Inside a revolving lathe centre, the inner ring of a roller bearing must pass up to 6 kN of thrust to the turning washer of a ball bearing 12.5 mm behind it, at speeds to 5,000 rpm. From the ring's rear face, which spans 25 to 33 mm diameter, the shaft continues at 25 mm for 6.5 mm and then narrows to 20; the washer's face spans 20 to 35 mm, and the stationary bore around them is 42 mm for the first 2.5 mm and 35.5 mm after that. The part goes on by hand in greased, clean surroundings, its end faces must not tilt the bearings, and 4,000 are needed a year.

Two flat faces 12.5 mm apart are all the job needs, so this is a plain sleeve. The 25.2 mm bore slips over the 25 mm shaft with about 0.1 mm of clearance a side, and the 6.5 mm of full-size shaft is enough to centre it.

An outside diameter of 31 mm stays within the bearing ring's 33 mm face and runs more than 2 mm clear of the stationary bore. With the outer edges broken by 0.3 mm, each face still has 227 mm², so 6 kN presses at 26 MPa.

That is low, but the faces sit between hardened bearing rings and must keep their length, or the preload goes. I use 100Cr6, turned and parted from bar, hardened, then ground on both faces to 0.005 mm parallel. A plain ring lies flat for that grinding and can go in either way round.

The part in build123d (millimetres):

```python
"""Spacer."""

from build123d import *

ROLLER_W = 12
THRUST_W = 10
EDGE = 0.3  # broken edges
ROLLER_Z = 9.5
FLOOR_Z = 44
SPACER_D, SPACER_BORE = 31, 25.2  # a sleeve from the inner ring to the thrust washer
SPACER_Z = ROLLER_Z + ROLLER_W
THRUST_Z = FLOOR_Z - THRUST_W
SPACER_T = THRUST_Z - SPACER_Z


def half_section(*corners):
    """The sketch of a turned shape, from corners (diameter, z) or (diameter, z, fillet radius)."""
    with BuildSketch(Plane.XZ, mode=Mode.PRIVATE) as section:
        with BuildLine():
            Polyline([(d / 2, z) for d, z, *_ in corners], close=True)
        make_face()
        for d, z, *radius in corners:
            if radius:
                fillet(section.vertices().sort_by_distance((d / 2, z, 0))[0], *radius)
    return section.sketch


def ring_section(bore, d, start, end):
    return half_section((bore, start), (d, start), (d, end), (bore, end))


def rim(part, d, z):
    """The circular edge of a diameter at a place."""
    return part.edges().filter_by(GeomType.CIRCLE).filter_by(Plane.XY).sort_by_distance((0, d / 2, z))[0]


bore = SPACER_BORE
d = SPACER_D
width = SPACER_T

with BuildPart(mode=Mode.PRIVATE) as plain:
    revolve(ring_section(bore, d, 0, width).faces(), Axis.Z)
    chamfer([rim(plain, d, 0), rim(plain, d, width)], EDGE)

result = plain.part
```
